Front housing of a drone's tilting camera unit. Datum: its centre; x along the tilt axis, y aft, z up.
- It swings between cheeks at x ±73.5, inside a 95 radius.
- At -x: a drive housing, 60 across, screwed from outside by four M3 on a 53 circle; button heads 5.7 x 1.65. A 33.5 shaft comes out.
- At +x: a bearing bush, 30 outside, from x 64.5 to 70.5. Its bearing sits on a fixed hollow pin; the cables come in through the pin's 10 bore.
- Front, seen along y: a round window 62 x 3 at x -33; a D-shaped one 53 x 54 x 3 from x 1 to 54; two 15 mm inserts at x 30, z ±48. Camera flanges inside, at y -58, take M3 at x -33 and 10, z ±41.
- Drive and cameras go in from behind; a lid follows, with 2.9 tapping screws on a 152 circle.
- Contents 1 kg at 3.8 g; rain.
- 30 a year.

Seats on three sides and a hollow inside make this a printed part: nylon powder, then paint. The outside is a sphere of radius 93, cut flat at x ±71.5, so it clears the cheeks by 2 and keeps that gap at any tilt.

The shell is 2 thick. Where something is screwed on, at the front and the drive's side, it is 4. The front has a raised panel 2 thick round the windows; each pane sits 3 deep on a 3 mm wide ledge and ends flush. The two panes are 3 apart.

On the drive's side a 39 hole clears the shaft. The screw heads sink 1 mm, so they stand out 0.65 and miss the cheek by 1.35. Opposite, a 36 boss holds the bush in a 30.3 bore with room for glue.

The back is open at y 38, so drive and cameras enter there. Four bosses take the lid's screws.

Left plain, the joints would let rain in: the lid meets a bare rim 2 wide, the 39 hole leaves 2.75 open all round the shaft, in front of the drive's bearing, and opposite, the pin's 10 bore is open round the cables. So the lid goes on with a 2 mm bead of silicone sealant on the rim, of the neutral-cure alkoxy kind, which doesn't corrode copper; to open the lid, the bead is cut and then laid anew. The same sealant goes under the heads of all screws from outside and, in a thin film kept off the bearing, between the drive's housing and the wall. It also plugs the pin's bore round the cables, at its outer end only, so that they can still twist further in. The panes and the two inserts are glued in all round. The designers of the drive and the pin are asked for bearings with rubber seals, in the sizes they have: 30 x 42 x 7 and 17 x 26 x 5.

The model, in CadQuery:

```python
"""Ball."""

import cadquery as cq

BALL_R, BALL_WALL, BALL_SIDE, BALL_FACE, BALL_BACK, BALL_PLATE = 93, 2, 71.5, 62, 38, 4
BEZEL, BEZEL_X, BEZEL_T, PANE_T = (126, 72), -4, 2, 3
THERMAL_X, THERMAL_D, DAY_X, DAY_PANE = -33, 62, 1, (53, 54)
VENT_AT, PORT_AT, PORT_D = (30, 48), (30, -48), 15  # the two inserts: a vent above, and a rangefinder that looks out below the cameras
CAMERA_SCREW_X, CAMERA_SCREW_Z = (THERMAL_X, 10), 41
LID_CIRCLE = 152  # the lid is set on the rim in silicone sealant
HOUSING_CIRCLE = 53
RING_OD = 42  # the drive's bearing; it needs rubber seals, as the hole round its shaft is open to the rain
TILT_SINK = 1  # the heads of the tilt housing's screws pass the yoke's cheek
IDLER_OD = 26
IDLER_X = 65.5
BUSH_D = 30
BUSH_LIP = 1
CLEAR = {2.2: 2.4, 2.5: 2.7, 2.9: 3.2, 3: 3.4, 4: 4.5, 5: 5.5}
PILOT = {2.2: 1.75, 2.9: 2.3, 3.5: 2.8}


def block(x0, x1, y0, y1, z0, z1):
    return cq.Workplane("XY", origin=(x0, y0, z0)).box(x1 - x0, y1 - y0, z1 - z0, centered=False)


def rod_x(d, x0, x1):
    return cq.Workplane("YZ", origin=(x0, 0, 0)).circle(d / 2).extrude(x1 - x0)


FRONT = cq.Plane.named("XZ", (0, -BALL_FACE - BEZEL_T, 0))
CAMERA_SCREWS = [(x, side * CAMERA_SCREW_Z) for x in CAMERA_SCREW_X for side in (-1, 1)]


def panes(grow, depth):
    """The D of the day camera's window, and the round thermal window."""
    r = DAY_PANE[1] / 2 + grow
    flat = DAY_X - grow
    centre = DAY_X + DAY_PANE[0] - DAY_PANE[1] / 2
    return (
        cq.Workplane(FRONT)
        .moveTo(flat, -r)
        .lineTo(centre, -r)
        .threePointArc((centre + r, 0), (centre, r))
        .lineTo(flat, r)
        .close()
        .moveTo(THERMAL_X, 0)
        .circle(THERMAL_D / 2 + grow)
        .extrude(-depth)
    )


lid_bosses = (
    cq.Workplane("XZ", origin=(0, BALL_BACK + 1, 0))
    .polarArray(1.07 * LID_CIRCLE / 2, 45, 360, 4)
    .circle(18 / 2)
    .extrude(13)
)
room = (
    cq.Workplane("XY")
    .sphere(BALL_R - BALL_WALL)
    .intersect(block(BALL_PLATE - BALL_SIDE, BALL_SIDE - BALL_WALL, BALL_PLATE - BALL_FACE, BALL_R, -BALL_R, BALL_R))
    .cut(rod_x(BUSH_D + 6, IDLER_X - 3, BALL_SIDE))
    .cut(lid_bosses)
)

bezel = cq.Workplane(FRONT).center(BEZEL_X, 0).slot2D(*BEZEL).extrude(-BEZEL_T)
ball = (
    cq.Workplane("XY")
    .sphere(BALL_R)
    .intersect(block(-BALL_SIDE, BALL_SIDE, -BALL_FACE, BALL_BACK, -BALL_R - 1, BALL_R + 1))
    .cut(room)
    .union(bezel)
)

for grow, depth in ((0.15, PANE_T), (-3, BEZEL_T + BALL_PLATE)):  # a ledge for each pane
    ball = ball.cut(panes(grow, depth))

front_holes = (
    cq.Workplane(FRONT)
    .pushPoints(CAMERA_SCREWS)
    .circle(CLEAR[3] / 2)
    .pushPoints([VENT_AT, PORT_AT])
    .circle(PORT_D / 2 + 0.15)
    .extrude(-BEZEL_T - BALL_PLATE)
)
housing_screws = (
    cq.Workplane("YZ", origin=(-BALL_SIDE, 0, 0))
    .polarArray(HOUSING_CIRCLE / 2, 45, 360, 4)
    .circle(CLEAR[3] / 2)
    .extrude(BALL_PLATE)
)
housing_heads = (
    cq.Workplane("YZ", origin=(-BALL_SIDE, 0, 0))
    .polarArray(HOUSING_CIRCLE / 2, 45, 360, 4)
    .circle(6.5 / 2)
    .extrude(TILT_SINK)
)
lid_pilots = (
    cq.Workplane("XZ", origin=(0, BALL_BACK, 0))
    .polarArray(LID_CIRCLE / 2, 45, 360, 4)
    .circle(PILOT[2.9] / 2)
    .extrude(9)
)

result = (
    ball.cut(front_holes)
    .cut(rod_x(RING_OD - 3, -BALL_SIDE, BALL_PLATE - BALL_SIDE))
    .cut(housing_screws)
    .cut(housing_heads)
    .cut(rod_x(BUSH_D + 0.3, IDLER_X - BUSH_LIP, BALL_SIDE))
    .cut(rod_x(IDLER_OD - 3, IDLER_X - 3, BALL_SIDE))
    .cut(lid_pilots)
)
```
